Each side of a welding bench is open at two places, and one part should cover both. Depths are from the front of the legs, heights down from the work surface.

The first is the end of a folded sheet apron. Its outside runs from 78 mm deep forward to 18.9 mm at the surface, slopes to -10 mm at 50 mm down, and drops straight to 66 mm down. Its bends have an outside radius of 3 mm.

The second is a 16 mm slot between two side members. The upper one lies 10 to 50 mm down and reaches back to 600 mm; the lower one starts at 66 mm down.

Apron and upper member end in one plane, 400 mm from the bench's middle. The worktop ends there too, and its edge, 0 to 10 mm down, must stay uncovered. The whole machine may be 900 mm wide. The part carries no load but knocks from trolleys. Make it for 600 a year, half of them for each side.

Since the apron and the upper side member end in one plane, a single flat plate can cover both the apron's open end and the slot behind it. It is laser-cut from 1.5 mm DC01 sheet and needs no bending.

The front follows the apron's outside, with corners rounded to the same 3 mm as its bends. Behind the apron the plate steps down 10 mm, to leave the worktop's edge free, and runs on as a skirt 56 mm deep to the back of the bench. Its lower edge is 66 mm down, level with the bottom of the apron and the top of the lower member, so the slot is covered from the side. The lower member is a tube with 3 mm corners, so a slit of 1.2 mm stays open under the plate's edge, too narrow for a finger.

The side member backs most of the skirt, which lets thin sheet take knocks. Two plates bring the bench to 803 mm, well inside 900. Having no bends, the plate fits left or right. It is welded to the apron and the side member, and powder coated with the frame.

CAD program (FreeCAD, mm):

```python
"""Apron end."""

from math import radians, tan

import FreeCAD as App
import Part
from FreeCAD import Vector

DEPTH = 600
WORK_Z = 840
SHEET = 1.5  # every bend has an inner radius of one thickness
WORKTOP_Y = 78
WORKTOP_T = 10
APRON_Y, APRON_KNEE_Z, APRON_Z, APRON_SLOPE = -10, 790, 774, 30
APRON_EDGE_Y = APRON_Y + (WORK_Z - APRON_KNEE_Z) * tan(radians(APRON_SLOPE))


def apron_line():
    """The apron's outside, from the edge of the worktop to its lower edge: x is the depth from the front of the legs, y the height, upward from the work surface."""
    return [(WORKTOP_Y, 0), (APRON_EDGE_Y, 0), (APRON_Y, APRON_KNEE_Z - WORK_Z), (APRON_Y, APRON_Z - WORK_Z)]


# runs on as a skirt under the worktop's edge
outline = apron_line() + [(DEPTH, APRON_Z - WORK_Z), (DEPTH, -WORKTOP_T), (WORKTOP_Y, -WORKTOP_T)]
points = [Vector(x, y, -SHEET / 2) for x, y in outline]
end = Part.Face(Part.makePolygon(points + points[:1])).extrude(Vector(0, 0, SHEET))

# the corners' edges cross the sheet, so their centres lie at mid-thickness
corners = [e for e in end.Edges if abs(e.CenterOfMass.z) < SHEET / 4]
end = end.makeFillet(2 * SHEET, corners)

result = end
Part.show(result)
```
